Behind the scanner on the truck's deck stands a low portal with the stop button on one side and a beacon on the other. This is its upright, one on each side. Take the scanner's axis and the deck's top as datum. The portal's 3 mm top plate has its underside 71 mm up, and runs from 62 to 126 mm behind the axis. The button's centre is 100 mm behind and 68 mm to the side; its ring nut is 29 mm across and its contacts hang 44 mm below the plate, inside the upright. A removable cover closes the inner side, 46 mm from the middle, and is held by an M4 screw from the front, 58 mm out at half height. The scanner sees forward and well round to the sides, so the upright should hide little of that. People will hit the button hard.

Button and wiring need a hollow post, and the scanner wants it narrow, most of all at the front edge. So the plan is a wedge: 30 mm wide in front and 56 mm at the back. The outer side slopes past the ring nut with some 5 mm to spare. A square post of the full width would hide about 8 degrees more on its side.

It is 2 mm stainless 304, cut by laser and bent twice into a channel that is open toward the middle. The contacts can be fitted through that side before the cover goes on. The post is 71 mm high and welded to deck and top plate, so a blow on the button goes straight down through three walls.

The only hole, 4.5 mm for the cover's screw, sits at half height. Turned upside down, the same piece becomes the post for the other side.

CAD program (build123d, mm):

```python
"""Portal post, on the button's side. x runs from the truck's middle and y from its nose, with the scanner's axis at y = 138;
z = 0 is the post's half height, 35.5 above the deck."""

import math
from build123d import *

THIN = 2
SHEET = 3
CLEAR = {3: 3.4, 4: 4.5, 5: 5.5, 6: 6.6, 8: 9}
DECK_Z = 530
PORTAL_Y = (200, 264)
PORTAL_X = (76, 102)
PORTAL_GAP = 46
PORTAL_Z = 604
POST_H = PORTAL_Z - SHEET - DECK_Z
POST_SCREW_X = 58


def level(z):
    return Plane.XY.offset(z)


def front(y):
    """The x-z plane at y, seen from the nose."""
    return Plane.XZ.offset(-y)


def folded(plane, corners, thickness, radius=None):
    """Section of a folded sheet. One face runs through the corners, the metal lies to its left; radius is inside the bends."""
    radius = radius or thickness
    points = [Vector(*p) for p in corners]
    ways = [(b - a).normalized() for a, b in zip(points, points[1:])]
    lefts = [Vector(-w.Y, w.X) for w in ways]
    edges, ends = [], []
    for depth in (0, thickness):
        start = here = points[0] + lefts[0] * depth
        for k, corner in enumerate(points[1:-1]):
            turn = math.atan2(ways[k].cross(ways[k + 1]).Z, ways[k].dot(ways[k + 1]))
            reach = radius + thickness if turn > 0 else -radius
            centre = corner - ways[k] * (reach * math.tan(turn / 2)) + lefts[k] * reach
            arc = [centre - n * (reach - depth) for n in (lefts[k], (lefts[k] + lefts[k + 1]).normalized(), lefts[k + 1])]
            edges += [Edge.make_line(here, arc[0]), Edge.make_three_point_arc(*arc)]
            here = arc[2]
        end = points[-1] + lefts[-1] * depth
        edges.append(Edge.make_line(here, end))
        ends.append((start, end))
    edges += [Edge.make_line(a, b) for a, b in zip(*ends)]
    with BuildSketch(plane) as section:
        add(Face(Wire(edges)))
    return section.sketch


def discs(plane, points, diameter):
    with BuildSketch(plane) as shape:
        with Locations(*points):
            Circle(diameter / 2)
    return shape.sketch


def cut(sketch, depth):
    """Sinks the sketch into the piece, against its plane's normal."""
    extrude(sketch, amount=-depth, mode=Mode.SUBTRACT)


def holes(plane, points, diameter, depth):
    cut(discs(plane, points, diameter), depth)


plan = [(PORTAL_GAP, PORTAL_Y[0]), (PORTAL_X[0], PORTAL_Y[0]), (PORTAL_X[1], PORTAL_Y[1]), (PORTAL_GAP, PORTAL_Y[1])]
with BuildPart() as post:
    extrude(folded(level(0), plan, THIN), amount=POST_H / 2, both=True)
    holes(front(PORTAL_Y[0]), [(POST_SCREW_X, 0)], CLEAR[4], THIN)

result = post.part
```
